- One of three air-driven fingers that pick unwrapped fruit, 40 to 100 mm across and up to 1 kg. 900 a year.
- Datum: where the gripping face leaves the hub's socket. It lies 26.5 mm from the tool axis, and the socket leans 30 degrees outward. An 86 mm orange is centred on that axis, 66.5 mm below the datum.
- Socket: D-shaped, 24.4 × 20 mm, 7 mm deep, flat side toward the fruit.
- A rigid insert inside the root, 19.6 × 15.2 mm, reaches from 9 mm below the datum to 3.6 above. Its narrower boss, 15.4 × 11 mm, passes up into the hub. Drawn upward, it must hold the finger and seal the air.
- Air: +1.0 bar to grip, down to -0.8 to open; it must bear 1.6 bar.
- Wanted: about 4 N on the fruit at 1.0 bar, near the tip.
- Life 10 million grips; food contact, rinsed daily.

Gripping and opening by air alone suits a bellows on one side: eight folds along the back stretch, the plain gripping wall does not, and the finger curls. I use 70 Shore A silicone, injected round a finned core.

It is moulded already curled, on a 90 mm radius, so pressure goes into the grip and not into bending. It is 96 mm long, which puts the tip under an orange's widest part, and tapers from 26.4 to 22 mm wide.

Fold walls are 1.5 mm, the gripping wall 3.6 falling to 3.1. Where the chamber widens past the insert, 11.5 mm along the finger from the datum, the first fold's sides are 1.8 mm and run down to 1.5 at its crest. A core 0.6 mm fuller a side there would leave them 1.2, a fifth too thin; at 1.5 the core's smooth curve would still swell before the crest and leave about 1.4. The chamber's corners along the gripping wall stretch at every grip, so they get a 3 mm radius, smaller toward the tip. The sides lean in at each valley and stand as arches against vacuum. Seven low ribs cross the gripping face.

At the root an inward bead, 3.8 mm wide, lies above the insert. The gap past the insert is 2.4 mm, so it cannot pull out. It stands 0.7 mm proud of the socket's depth, and that squeeze makes the seal.

The part in build123d (millimetres):

```python
"""Finger. Origin at the datum; z runs up the socket, 30 degrees off the tool axis, and y toward the finger's back."""

import math
from functools import cache
from build123d import *

EDGE = 0.4  # broken edges and small lead-ins
LEAD_IN = 0.8  # where a seal goes in
RUN = 0.1  # the root's play in the socket, on every side
SOCKET_PROUD, SOCKET_WALL, SOCKET_DEPTH = 0.5, 1.5, 7  # wall and depth
FINGER_L, FINGER_W, TIP_W, ROOT_T = 96, 26.4, 22, 22
BACK_FILLET, FOLD_FILLET, FACE_FILLET = 12, 9.5, 3
ROOT_L, CURL_R = 14, 90
CRESTS = [(13, 23), (24, 23.5), (35, 23.5), (46, 22.5), (57, 21), (68, 18), (78, 14.5), (87, 11)]  # along the finger, thickness
VALLEYS = [(7.5, 21.6), (18.5, 17.5), (29.5, 17), (40.5, 16.5), (51.5, 15), (62.5, 13), (73, 11), (82.5, 9), (91, 6.5)]
TIP_ROWS = [(93, 5.9, 0, 0.1), (94.8, 4.7, 0, 1.2), (96, 2.6, 0, 4)]  # along, thickness, lean, narrower by
WAIST = 23  # the sides lean in at each valley: the folds run down to the gripping wall, and stand as arches against vacuum
FOLD_FLANK = [(0, 0), (0.17, 0.16), (0.38, 0.64), (0.68, 0.92), (1, 1)]  # round crests and valleys
FIN_FLANK = [(0, 0), (0.3, 0.14), (0.55, 0.66), (0.76, 0.92), (1, 1)]  # the core's round fins, which leave an even wall
FOLD_WALL, GRIP_WALL, GRIP_TIP_WALL = 1.5, 3.6, 3.1  # of 70 Shore A
CHAMBER_FILLET = 3  # wide, since the valleys pull on the gripping wall here at every stroke
ROOT_WALL = 3.4  # round the insert
MOUTH_ROWS = [(0, 3.7), (1, 2.6), (2.2, 1.8)]  # where the chamber starts: past the insert's seat; the last wall is over FOLD_WALL, since the loft swells before the crest
END_ROWS = [(0.8, 1.8), (1.4, 2.5)]  # its round end: past the last crest, inside that crest's section
RIB_H, RIB_TIP_H, RIB_W, RIB_MARGIN = 2.2, 1.2, 6, 2.2
BEAD_T = 3.4
BEAD_SQUEEZE = 0.7
BEAD_W = 1.5
BEAD_CORNER = 0.5
INSERT_REACH = 9
SOCKET_INSET = SOCKET_WALL - SOCKET_PROUD
NECK_INSET = SOCKET_INSET + RUN
BEAD_INSET = ROOT_WALL + BEAD_W
BEAD_Z, ROOT_TOP = SOCKET_DEPTH - BEAD_T, SOCKET_DEPTH + BEAD_SQUEEZE
SEAT_END = INSERT_REACH + 0.3


def d_shape(width, front, back, back_r, front_r, lean=0):
    """Flat toward the fruit, round at the back; its sides lean in by lean degrees."""
    half, back_half = width / 2, width / 2 - (back - front) * math.tan(math.radians(lean))
    with BuildSketch() as outline:
        Polygon((-half, front), (half, front), (back_half, back), (-back_half, back), align=None)
        fillet(outline.vertices().group_by(Axis.Y)[-1], back_r)
        fillet(outline.vertices().group_by(Axis.Y)[0], front_r)
    return outline.sketch


def root_shape(inset):
    """The finger's root section, made smaller all round."""
    return d_shape(FINGER_W - 2 * inset, inset, ROOT_T - inset, BACK_FILLET - inset, max(FACE_FILLET - inset, 2.2))


def station(along):
    """The plane across a finger, so far along its gripping face."""
    turn = max(along - ROOT_L, 0) / CURL_R
    origin = (0, -CURL_R * (1 - math.cos(turn)), -min(along, ROOT_L) - CURL_R * math.sin(turn))
    return Plane(origin, x_dir=(1, 0, 0), z_dir=(0, math.sin(turn), math.cos(turn)))


def width_at(along):
    return FINGER_W - (FINGER_W - TIP_W) * max(along - ROOT_L, 0) / (FINGER_L - ROOT_L)


def flanks(points):
    """Rows (along, thickness, lean) up and down each fold; points: (part of the way from valley to crest, part of the fold's height)."""
    rows = []
    for before, (crest, high), after in zip(VALLEYS, CRESTS, VALLEYS[1:]):
        for (valley, low), side in ((before, points), (after, points[::-1])):
            waist = WAIST if (valley, low) in VALLEYS[1:-1] else 0
            rows += [(round(valley + (crest - valley) * way, 3), round(low + (high - low) * rise, 3), round(waist * (1 - rise), 3)) for way, rise in side]
    return list(dict.fromkeys(rows))


def finger_sizes(along, thickness, lean=0, narrower=0, wall=0):
    """The sizes of the finger's section, or with a wall those of its chamber."""
    width, slope = width_at(along) - narrower, math.radians(lean)
    grip = GRIP_WALL + (GRIP_TIP_WALL - GRIP_WALL) * along / CRESTS[-1][0] if wall else 0
    depth = thickness - grip - wall
    fuller = min(max(along - VALLEYS[0][0], 0) / (VALLEYS[1][0] - VALLEYS[0][0]), 1)
    back_r = min((BACK_FILLET + (FOLD_FILLET - BACK_FILLET) * fuller) * width / FINGER_W, 0.6 * thickness) - wall
    corner = math.tan(math.pi / 4 - slope / 2)
    front_r = min(CHAMBER_FILLET, 0.25 * depth / corner) if wall else min(FACE_FILLET, 0.25 * depth)
    base = width - 2 * (wall / math.cos(slope) + grip * math.tan(slope))
    widest_r = (base / 2 - depth * math.tan(slope) - EDGE) / corner
    return base, grip, thickness - wall, min(back_r, widest_r, 0.72 * depth), front_r, lean


def finger_section(along, *row, wall=0):
    return station(along) * d_shape(*finger_sizes(along, *row, wall=wall))


@cache
def finger_skin():
    with BuildPart() as skin:
        for rows in ([(NECK_INSET - LEAD_IN, ROOT_T), VALLEYS[0]], flanks(FOLD_FLANK), [VALLEYS[-1], *TIP_ROWS]):  # root, bellows and tip
            loft([finger_section(*row) for row in rows])
        loft([finger_section(NECK_INSET - LEAD_IN, ROOT_T), Pos(0, 0, LEAD_IN) * root_shape(NECK_INSET)])  # the shoulder fills the socket's lead-in
        extrude(root_shape(NECK_INSET), ROOT_TOP)
        ribs = []
        for along, _ in CRESTS[1:]:  # saw-tooth ribs across the gripping face
            high, across = RIB_H + (RIB_TIP_H - RIB_H) * along / FINGER_L, station(along)
            with BuildSketch(Plane(across.origin, x_dir=across.y_dir, z_dir=across.x_dir), mode=Mode.PRIVATE) as rib:
                Polygon((-high - 0.4, 0.8), (1, -RIB_W / 2 - 1.5), (1, RIB_W / 2), align=None)
                fillet(rib.vertices().sort_by(Axis.X)[0], 1)
            ribs.append(extrude(rib.sketch, width_at(along) / 2 - RIB_MARGIN, both=True, mode=Mode.PRIVATE))
        add(ribs)
    return skin.part


@cache
def finger_seat():
    """The insert's room in the root, and the opening in the bead with its lead-in."""
    with BuildPart() as seat:
        extrude(Pos(0, 0, -SEAT_END) * root_shape(ROOT_WALL), SEAT_END + BEAD_Z)
        fillet(seat.edges().group_by(Axis.Z)[-1], BEAD_CORNER)
        extrude(root_shape(BEAD_INSET), ROOT_TOP)
        loft([Pos(0, 0, ROOT_TOP - EDGE) * root_shape(BEAD_INSET), Pos(0, 0, ROOT_TOP) * root_shape(BEAD_INSET - EDGE)])
    return seat.part


@cache
def finger_chamber():
    """The air chamber: it follows the folds from the insert's seat to the solid tip."""
    mouth = [finger_section(SEAT_END + along, ROOT_T, wall=wall) for along, wall in MOUTH_ROWS]
    fins = [finger_section(*row, wall=FOLD_WALL) for row in flanks(FIN_FLANK) if CRESTS[0][0] <= row[0] <= CRESTS[-1][0]]
    end = [finger_section(CRESTS[-1][0] + along, CRESTS[-1][1], wall=wall) for along, wall in END_ROWS]
    with BuildPart() as chamber:
        loft(mouth + fins + end)
    return chamber.part


def opened(solid, chamber):
    """The solid with the chamber sewn to its flat face at the end of the insert's seat."""
    floor, mouth = (min(shape.faces().filter_by(Plane.XY), key=lambda f: abs(f.center().Z + SEAT_END)) for shape in (solid, chamber))
    rim = Face(floor.outer_wire(), [mouth.outer_wire()])
    return Solid(Shell([rim, *(solid.faces() - [floor]), *(chamber.faces() - [mouth])])).fix()


with BuildPart() as root:
    add(finger_skin())
    add(finger_seat(), mode=Mode.SUBTRACT)
with BuildPart() as finger:
    add(opened(root.part, finger_chamber()), clean=False)

result = finger.part
```
